- One of a pair that locks the hand-set camera lift of a sewer crawler. Each ties a slider in the lift arm to the hull.
- Hull pin: 5.97 mm in diameter; take it as the datum.
- Slider dowel: 5 mm, parallel to the pin. With the lift folded it is 83 mm behind and 23.5 mm above.
- Play at each pivot: about 0.03 mm, because the linkage magnifies it more than twelve times at the camera.
- Load: 1,250 N along the line between the pivots, mostly in compression.
- At the dowel it has a gap of 2.9 mm between the slider's side and a roller. The arm's underside is 28 mm above the datum when folded.
- It turns only while the lift is being set. Wet, gritty, hosed down.
- 400 a year.

The gap of 2.9 mm settles the thickness: 2.5 mm stainless sheet, with 0.2 mm free on each side. A flat profile like this is laser-cut, but a laser edge is no pivot for 0.03 mm of play. So both holes are drilled and reamed afterwards in one jig, to 6 mm and 5.03 mm, which also makes the centre distance of 86.3 mm the same on every piece.

Buckling sideways is the risk. Even if the whole length were only as deep as the head, about 11 mm, it would take some 3,700 N against the 1,250 it sees. The plate is much deeper than that, about 23 mm at mid-length.

Bearing pressure is 1,250 / (5 x 2.5) = 100 MPa at the dowel. The eye there has a radius of 4.3 mm, because the arm's underside is only 4.5 mm above the dowel's centre.

The model, in FreeCAD:

```python
"""Strut, placed as in the crawler with the lift folded: x runs through its thickness, y rearward, z up. The hull pin, the datum, is at y = 23.5, z = 70.5."""

from math import sin, tan

import FreeCAD as App
import Part
from FreeCAD import Vector

STRUT_FOOT = (23.5, 70.5)
STRUT_HEAD = (106.5, 94)  # the slider dowel, with the lift folded
SLIDER_PIN_D = 5
STRUT_T = 2.5
STRUT_EYE_R = 4.3
PIVOT_PLAY = 0.03
STRUT_PROFILE = [(17.5, 64.5, 5.9), (28, 64.5, 5.9), (STRUT_HEAD[0] + STRUT_EYE_R, 87, 5.4), (STRUT_HEAD[0] + STRUT_EYE_R, STRUT_HEAD[1] + STRUT_EYE_R, STRUT_EYE_R), (21.5, 96.5, 9)]
PIN_D = 6
STRUT_HOLES = [(STRUT_FOOT, PIN_D), (STRUT_HEAD, SLIDER_PIN_D + PIVOT_PLAY)]


def path(points):
    """The (start, middle or None, end) of each line and arc of a closed outline in y, z; the third number rounds its corner."""
    arcs = []
    for before, here, after in zip(points[-1:] + points[:-1], points, points[1:] + points[:1]):
        corner, r = Vector(0, *here[:2]), here[2]
        a = (Vector(0, *before[:2]) - corner).normalize()
        b = (Vector(0, *after[:2]) - corner).normalize()
        half = a.getAngle(b) / 2
        arcs.append((corner + a * (r / tan(half)), corner + (a + b).normalize() * (r / sin(half) - r), corner + b * (r / tan(half))))
    out = []
    for this, following in zip(arcs, arcs[1:] + arcs[:1]):
        out += [this, (this[2], None, following[0])]
    return out


def wire(steps):
    return Part.Wire([Part.LineSegment(a, b).toShape() if m is None else Part.Arc(a, m, b).toShape() for a, m, b in steps])


def outline(points):
    return Part.Face(wire(path(points)))


strut = outline(STRUT_PROFILE).extrude(Vector(STRUT_T, 0, 0))
for at, d in STRUT_HOLES:
    strut = strut.cut(Part.makeCylinder(d / 2, STRUT_T, Vector(0, *at), Vector(1, 0, 0)))

result = strut
Part.show(result)
```
